In a crane's oil-filled reducer, an intermediate shaft takes torque from a slip hub and drives a 68-tooth wheel of module 3 at 135 mm centres. From the shoulder on its lower bearing, the hub fills 0 to 60 mm (bore 30 mm, key 8 × 7 × 40), the wheel's teeth lie from 65 to 105 mm, and the upper bearing begins at 113 mm; both bearings are 25 × 52 × 15 mm. The hub slips at 55 N·m, the shaft turns at 363 rpm, and 200 shafts are needed a year.

The centre distance settles the pinion: 2 × 135 / 3 − 68 = 22 teeth. I cut it in one piece with the shaft, which saves a key and a fit beside the bearing.

Teeth want a hard skin and the shaft a tough core, so it is 16MnCr5, turned, hobbed and case-hardened, with three seats ground. The teeth are 44 mm wide, 2 mm past the wheel on each side, so small axial errors cost no contact.

The pinion is thicker than everything beside it, so the hob runs out freely at both ends. A 38 mm collar at 60 mm stops the hub, which slides on from below and is then shut in by the bearing. A 32 mm shoulder carries the upper bearing.

At 55 N·m the keyed 30 mm seat, counted as only 26 mm thick, sees 16 MPa in torsion.

The part in FreeCAD (millimetres):

```python
"""Layshaft."""

import math
import FreeCAD as App
import Part
from FreeCAD import Vector

LAY_BEARING = (25, 52, 15)
SLOW_M = 3
SLOW_TEETH = (22, 68)
BACKLASH = 0.12
LAY_HUB_L = 60
LAY_SEAT = 30
LAY_PINION_Z = 800
LAY_PINION_W = 44
LAY_TOP_Z = 850
LAY_KEY = (8, 7, 40)
KEY_DEPTH = {7: 4, 8: 5}
MOTOR_Z = 712
LID_T = 25
CASE_Z = MOTOR_Z + LID_T
TIGHT = 0.012
SLIP = 0.03


def half_section(points):
    """(radius, z) corners on the XZ plane."""
    corners = [Vector(r, 0, z) for r, z in points]
    return Part.Face(Part.makePolygon(corners + corners[:1]))


def gear_section(module, teeth):
    """Involute teeth of 20 degrees, the first on +X."""
    pitch, alpha = module * teeth / 2, math.radians(20)
    base, tip, root = pitch * math.cos(alpha), pitch + module, pitch - 1.25 * module

    def flank(r, side, turn):
        pressure = math.acos(min(base / r, 1))
        half = (math.pi * module / 2 - BACKLASH) / (2 * pitch) + math.tan(alpha) - alpha - math.tan(pressure) + pressure
        return Vector(r * math.cos(turn + side * half), r * math.sin(turn + side * half), 0)

    start, step = max(base, root), 2 * math.pi / teeth
    radii = [start + (tip - start) * (k / 5) ** 1.5 for k in range(6)]
    edges = []
    for turn in (k * step for k in range(teeth)):
        for side in (-1, 1):
            curve = Part.BSplineCurve()
            curve.interpolate([flank(r, side, turn) for r in radii])
            edges.append(curve.toShape())
        edges.append(Part.Arc(flank(tip, -1, turn), flank(tip, 0, turn), flank(tip, 1, turn)).toShape())
        edges.append(Part.Arc(flank(root, 1, turn), flank(root, 0, turn + step / 2), flank(root, -1, turn + step)).toShape())
        if root < base:
            edges += [Part.LineSegment(flank(root, side, turn), flank(base, side, turn)).toShape() for side in (-1, 1)]
    return Part.Face(Part.Wire(Part.sortEdges(edges)[0]))


def key_seat(d, key, z):
    """The keyseat in a shaft along Z, on its +X side."""
    x, r, half = d / 2 - KEY_DEPTH[key[1]], key[0] / 2, key[2] / 2
    a, b = Vector(x, -r, z - half + r), Vector(x, -r, z + half - r)
    c, d = Vector(x, r, z + half - r), Vector(x, r, z - half + r)
    return Part.Face(Part.Wire([
        Part.LineSegment(a, b).toShape(),
        Part.Arc(b, Vector(x, 0, z + half), c).toShape(),
        Part.LineSegment(c, d).toShape(),
        Part.Arc(d, Vector(x, 0, z - half), a).toShape()]))


def layshaft_blank():
    """Origin: the shoulder on the lower bearing."""
    end, seat, waist = (LAY_BEARING[0] + TIGHT) / 2, (LAY_SEAT - SLIP) / 2, 19
    top, w = LAY_TOP_Z - CASE_Z, LAY_BEARING[2]
    middle = LAY_PINION_Z - CASE_Z + LAY_PINION_W / 2  # the waist ends inside the pinion
    section = half_section([
        (0, -w), (end - 0.5, -w), (end, 0.5 - w), (end, 0), (seat - 0.5, 0), (seat, 0.5), (seat, LAY_HUB_L), (waist, LAY_HUB_L), (waist, middle),
        (16, middle), (16, top), (end, top), (end, top + w - 0.5), (end - 0.5, top + w), (0, top + w)])
    return section.revolve(Vector(0, 0, 0), Vector(0, 0, 1), 360)


pinion = gear_section(SLOW_M, SLOW_TEETH[0]).extrude(Vector(0, 0, LAY_PINION_W))
pinion.translate(Vector(0, 0, LAY_PINION_Z - CASE_Z))

shaft = layshaft_blank().fuse(pinion)
shaft = shaft.cut(key_seat(LAY_SEAT, LAY_KEY, LAY_HUB_L / 2).extrude(Vector(10, 0, 0)))

result = shaft
Part.show(result)
```
